- Seals the place where an aerial's lead passes from a folding mast into a robot's hull.
- It lies between the mast's foot, 35 × 44 mm underneath, and a flat sheet deck.
- From the foot's centre, with y along the 44 mm side: four M3 screws at (±14, ±13); one lead, 2.5 mm in diameter, at (0, 4).
- Round the lead the foot has a 16 mm hole and the deck a 12 mm one.
- The foot must stay firm on the deck when the mast is knocked.
- Outdoors, with rain and dust; 20 a year.

Water can get in under the foot or along the lead, and one flat piece can stop both. It covers the foot's whole underside, 35 × 44 mm, and spans the 12 mm hole in the deck as a diaphragm.

The lead's hole is 2.3 mm, 0.2 mm less than the lead, so the rubber grips it. Solid EPDM stands weather and is stretchy enough to let the lead be pulled through.

A thick or spongy seal would let the mast rock. This one is 1 mm thick and is squeezed to about 0.85 mm, which seals and still leaves the foot firm. The screw holes are 3.2 mm, close round the M3 screws. A laser cuts it from sheet, so the small number needs no die.

CAD program (CadQuery, mm):

```python
"""Right foot gasket."""

import cadquery as cq


def grid(x, y):
    return [(x, y), (-x, y), (-x, -y), (x, -y)]


FOOT_W = 35
FOOT_L = 44
FOOT_SCREWS = grid(14, 13)
FOOT_GASKET = 1
MAST_LEADS = ([4], [1.5, 6.5])
LEAD_HOLE = 2.3


def foot_gasket(leads):
    return (
        cq.Workplane("XY")
        .rect(FOOT_W, FOOT_L)
        .extrude(FOOT_GASKET)
        .edges("|Z")
        .fillet(1)
        .faces(">Z")
        .workplane(origin=(0, 0, 0))
        .pushPoints(FOOT_SCREWS)
        .hole(3.2)
        .pushPoints([(0, y) for y in leads])
        .hole(LEAD_HOLE)
    )


def make_right_foot_gasket():
    return foot_gasket(MAST_LEADS[0])


result = make_right_foot_gasket()
```
